A chest lid of solid pine, 400 mm wide and 18 mm thick, will cup as bedroom humidity changes. I want a stiffener under it, running front to back, at two places along its length. That makes 1,200 a year.

The lid's width changes by about 4 mm over a year, and the stiffener must not stop that or the lid will split. Three 4 × 32 mm pan-head screws with 12 mm washers come up from below into the lid, one midway between the chest's front and back walls, 208.5 mm from the lid's front edge, and the others 130 mm either side. They may go at most 15 mm into it.

Shut, the stiffener hangs inside the chest, between front and back walls whose inner faces are 349 mm apart. The lid swings on an axis 22 mm above its underside and 16 mm behind the back wall's inner face. Beside the stiffener, a lid spring leaves 69 mm from its centre line. People reach past it for bedding. A sitter's weight goes from the lid to the walls.

Wood hardly moves along its grain, so a pine bar laid across the lid's grain holds it flat. It is 320 × 40 × 18 mm, sawn from planed board. That leaves 14.5 mm to each wall; the front end swings only about 2 mm forward as the lid opens.

With a 1 mm washer and 18 mm of batten, the 32 mm screws go 13 mm into the lid.

The middle screw has a round 4.5 mm hole and fixes the batten. The outer two stand in slots 5 mm wide and 9 mm long, so each can shift 2.5 mm either way. At 130 mm from the middle the lid moves 130 / 400 × 4 = 1.3 mm, so the slots have room to spare. Their ends are round, as a router cuts them. The lower edges are eased to 2 mm for hands and bedding.

The part in CadQuery (millimetres):

```python
"""Batten, drawn upside down: z = 0 is its underside, and the face at z = -18 lies against the lid."""

import cadquery as cq

PANEL = 18
EASE = 2  # radius of the exposed edges
BATTEN_L, BATTEN_W = 320, 40  # they keep the lid flat
CLEAR_D = 4.5
BATTEN_SCREWS = [(x, BATTEN_W / 2) for x in (0, -130, 130)]
BATTEN_SLIP, BATTEN_SLOT = 4, 5  # the outer two stand in slots, so that the lid can swell

batten = (
    cq.Workplane("XY", origin=(0, 0, -PANEL))
    .box(BATTEN_L, BATTEN_W, PANEL, centered=(True, False, False))
    .faces(">Z")
    .edges()
    .fillet(EASE)
    .faces(">Z")
    .workplane(origin=(0, 0, 0))
    .pushPoints(BATTEN_SCREWS[:1])
    .hole(CLEAR_D)
    .faces(">Z")
    .workplane(origin=(0, 0, 0))
    .pushPoints(BATTEN_SCREWS[1:])
    .slot2D(BATTEN_SLIP + BATTEN_SLOT, BATTEN_SLOT)
    .cutBlind(-PANEL)
)

result = batten
```
